Cool a solid-state relay that switches 10 A of heater current: at a drop of about 1.2 V it gives off 12 W for some 20 minutes of warm-up, and much less afterwards. The relay is 58 mm high and 44 wide and needs a flat upright face, with two M4 threads 47.6 apart on its vertical centre line, the lower one 10.2 above the floor. The part stands on a sheet floor with five slots for rising air and is screwed to it from below by M4 screws. The slots are 3 wide, 18 long and 8 apart; they run away from the relay under the fins, the middle one on the part's centre line. Behind the relay's face there is room for 36 mm of depth, 52 of width and 90 of height, in a vented box without a fan. We build 500 a year.

Air can only rise here, so the fins must stand upright. That suits a finned profile of 6063, sawn to 68 mm and then drilled; no machining of fins is needed.

The base is 46 mm wide and 8 thick, a little wider than the relay. Six fins, 25 mm long and 2 thick, leave gaps of 6 mm for the air. They are 8 apart, like the floor's five slots, so that one slot lies under the middle of each gap. Seven fins spread over the whole base would be 7.33 apart: they would cover 8 of the slots' 15 mm of width, and the two middle gaps would get only 0.5 mm each. Seven fins would need only 21 mm of length for the same area; with 25 the sink is 33 deep, of the 36 there are. The fins' faces give 6 x 2 x 25 x 68 = 0.0204 m². At about 8 W/m²K, 12 W would raise them by 74 K if it went on for ever. Warm-up is not short enough to spare them much: the sink's 0.127 kg takes up 114 J/K, which gives a time constant of 114 / (8 x 0.0204) = 700 s, so 20 minutes already bring about 60 K above the air in the box. The relay's temperature must be measured.

The relay's M4 holes are drilled deeper than the 8 mm base. A rib behind them fills the 6 mm between the two middle fins and thickens it to 13, so they stay blind; the middle slot runs on past the rib. Two more M4 threads in the base's lower end, 28 mm apart, take the floor screws.

The model, in FreeCAD:

```python
"""Heat sink."""

import FreeCAD as App
import Part
from FreeCAD import Vector

PITCH_OF = {3: 0.5, 4: 0.7, 5: 0.8, 6: 1}
SIDES = (-1, 1)
VENT_PITCH = 8  # of the floor's slots; the fins share it, and a slot lies under each gap
SINK_X, SINK_Y, SINK_W, SINK_H, SINK_BASE, FIN_L, FIN_T, FINS = -92, 225, 46, 68, 8, 25, 2, 6
SINK_SCREWS = [(SINK_X + SINK_BASE / 2, SINK_Y + s * 14) for s in SIDES]
SSR_SCREW_PITCH = 47.6


def tapped(at, way, d, length):
    """A tapped hole that starts at a face and runs that way."""
    return {"d": d, "pitch": PITCH_OF[d], "from": Vector(*at), "to": Vector(*at) + Vector(*way) * length}


def drill_depth(thread):
    return (thread["to"] - thread["from"]).Length + 4 * thread["pitch"]


def tap(shape, threads):
    """Cuts tapped holes, each with its tap drill's run-on and point, from the shape."""
    for t in threads:
        start, core = t["from"], (t["d"] - t["pitch"]) / 2
        way = t["to"] - start
        length, depth = way.Length, drill_depth(t)
        corners = [(0, 0), (t["d"] / 2, 0), (t["d"] / 2, length), (core, length), (core, depth), (0, depth + core * 0.6), (0, 0)]
        section = Part.Face(Part.makePolygon([Vector(x, 0, z) for x, z in corners]))
        hole = section.revolve(Vector(0, 0, 0), Vector(0, 0, 1), 360)
        hole.Placement = App.Placement(start, App.Rotation(Vector(0, 0, 1), way))
        shape = shape.cut(hole)
    return shape


UP = (0, 0, 1)
RIGHT = (1, 0, 0)
SINK_THREADS = ([tapped((SINK_BASE / 2, y - SINK_Y, 0), UP, 4, 9) for _, y in SINK_SCREWS]
                + [tapped((0, 0, (SINK_H + s * SSR_SCREW_PITCH) / 2), RIGHT, 4, 7) for s in SIDES])

base = Part.makeBox(SINK_BASE, SINK_W, SINK_H, Vector(0, -SINK_W / 2, 0))
fins = [Part.makeBox(FIN_L, FIN_T, SINK_H, Vector(SINK_BASE, (i - (FINS - 1) / 2) * VENT_PITCH - FIN_T / 2, 0))
        for i in range(FINS)]
rib = Part.makeBox(SINK_BASE + 5, 7, SINK_H, Vector(0, -3.5, 0))  # rib behind the relay's screws
sink = base.multiFuse(fins + [rib]).removeSplitter()
sink = tap(sink, SINK_THREADS)

result = sink
Part.show(result)
```
